We need the visible rim of a round indoor wall clock, 30,000 a year. Measure from the wall plane and the clock's axis. The rim's rear edge rests on the wall; keep it within 700 mm across and 90 mm deep.

It holds a glass pane, 522 mm across and 2 mm thick, from the front; the pane's front face is at 69 mm. A ring round the pane is 531.4 mm across and reaches 70.5 mm. That ring's inner wall, 510 mm across, must not show.

The back tray's flange is 589.6 mm across and 3.2 mm thick, with its front face at 55 mm. Eight 3.5 x 13 mm tapping screws come through it from behind on a 277 mm radius, the first 22.5° from three o'clock, then every 45°.

The pane pushes forward with 100 N in all. The rim must also take a 120 N downward pull.

A solid ring of this size would be heavy, so the frame is a hollow ABS moulding, painted. The shell is about 3.2 mm thick. Its face steps through a rim, a hollow cove and two beads, and the back follows these steps to keep the wall even. The total depth is 81 mm.

The 508 mm opening covers the ring's inner wall by 1 mm a side and leaves a flat lip 3.5 mm wide against the glass.

Eight 7 mm bosses stand on the tray's flange. Each screw has 13 - 3.2 = 9.8 mm in its boss, and the pane's push is only 100/8 = 12.5 N a screw.

Sixteen ribs stiffen the shell, eight of them running through the bosses. They are 1 mm thick at their free edge and less than half the wall where they join the face, to limit sink marks under the paint. They start at a 268 mm radius, 2 mm clear of the ring round the pane. The skirt has 1° of draft.

The model, in FreeCAD:

```python
"""Frame."""

import math

import FreeCAD as App
import Part
from FreeCAD import Vector

RADIUS = 300
DEPTH = 81
DRAFT = 1
SHELL = 3.2  # wall
FINE_DRAFT = 0.6  # on ribs
FLANGE_Z = 55
LENS_Z = 67
OPENING_R = 254
LENS_R = 261
LENS_T = 2
LIP_Z = LENS_Z + LENS_T
SKIRT_H, LIP_T, LIP_W = 60, 1.5, 3.5
FRAME_FACE = [  # from the skirt inward, as end point and radius (0 is straight, below 0 is hollow)
    ((294.5, 64.5), 5), ((280, 76.5), -22), ((278, 76.5), 0),  # rim and cove
    ((273, DEPTH), 5.2), ((271, DEPTH), 0), ((266, 76.5), 5.2),  # large bead
    ((259, 75.5), 4.5), ((OPENING_R, LIP_Z + LIP_T), -12)]  # small bead and lip
FRAME_BACK = [  # the shell's inner face
    (294, 61.3), (289, 62.8), (282.5, 67.5), (278, 73.3), (275.5, 74), (273.2, 77.8), (270.8, 77.8), (268.5, 73.7),
    (262, 73.7), (OPENING_R + LIP_W, LIP_Z)]
FRAME_SCREWS = 8
FRAME_SCREW_R = 277
FRAME_RIBS, FRAME_RIB, FRAME_RIB_R = 16, 1, 268  # the ribs pass clear of the ring round the pane
FRAME_PILOT = 2.8
FRAME_BOSS_D = 7

AXIS = Vector(0, 0, 1)


def frame_section():
    """The frame's outer contour, closed at the wall plane."""
    lean = SKIRT_H * math.tan(math.radians(DRAFT))
    points = [Vector(x, 0, z) for x, z in [
        (OPENING_R, LIP_Z), (LENS_R, LIP_Z), (LENS_R, 0), (RADIUS, 0), (RADIUS - lean, SKIRT_H)]]
    edges = [Part.LineSegment(a, b).toShape() for a, b in zip(points, points[1:])]
    start = points[-1]
    for (x, z), radius in FRAME_FACE:
        end = Vector(x, 0, z)
        if radius:
            chord = end - start
            sag = abs(radius) - math.sqrt(radius ** 2 - (chord.Length / 2) ** 2)
            outward = Vector(chord.z, 0, -chord.x).normalize()
            middle = (start + end) * 0.5 + outward * math.copysign(sag, radius)
            edges.append(Part.Arc(start, middle, end).toShape())
        else:
            edges.append(Part.LineSegment(start, end).toShape())
        start = end
    edges.append(Part.LineSegment(start, points[0]).toShape())
    return Part.Face(Part.Wire(edges))


def frame_inside():
    """The room behind the frame's shell."""
    lean = SKIRT_H * math.tan(math.radians(DRAFT))
    points = [Vector(x, 0, z) for x, z in [
        (OPENING_R + LIP_W, -SKIRT_H), (RADIUS - SHELL + lean, -SKIRT_H),
        (RADIUS - SHELL - lean, SKIRT_H), *FRAME_BACK]]
    return Part.Face(Part.makePolygon(points + points[:1]))


def polar_array(shape, radius, count):
    """Copies of a shape round the axis, the first at the first screw."""
    shape = shape.translated(Vector(radius, 0, 0))
    return [
        shape.rotated(Vector(0, 0, 0), AXIS, 180 / FRAME_SCREWS + i * 360 / count)
        for i in range(count)
    ]


def screw_cones(r1, r2, height):
    """A cone on the flange at every screw."""
    cone = Part.makeCone(r1, r2, height, Vector(0, 0, FLANGE_Z))
    return polar_array(cone, FRAME_SCREW_R, FRAME_SCREWS)


def rib_outline(growth, z):
    """A rib's rectangle at height z, grown evenly about its centre."""
    x1, x2 = -growth / 2, rib_length + growth / 2
    y = (FRAME_RIB + growth) / 2
    return Part.makePolygon([
        Vector(x1, -y, z), Vector(x2, -y, z), Vector(x2, y, z), Vector(x1, y, z), Vector(x1, -y, z)])


rib_length = RADIUS - LENS_R
rib_height = 30
rib_growth = 2 * rib_height * math.tan(math.radians(FINE_DRAFT))
rib = Part.makeLoft([rib_outline(0, FLANGE_Z), rib_outline(rib_growth, FLANGE_Z + rib_height)], True)
ribs = polar_array(rib, FRAME_RIB_R, FRAME_RIBS)

# the room behind the shell, less the ribs and bosses
hollow = (
    frame_inside()
    .revolve(Vector(0, 0, 0), AXIS, 360)
    .cut(ribs)
    .cut(screw_cones(FRAME_BOSS_D / 2, FRAME_BOSS_D / 2 + 0.3, 28))
    .removeSplitter()
)
frame = (
    frame_section()
    .revolve(Vector(0, 0, 0), AXIS, 360)
    .cut(hollow)
    .cut(screw_cones(FRAME_PILOT / 2, FRAME_PILOT / 2 - 0.18, 18))
)

result = frame
Part.show(result)
```
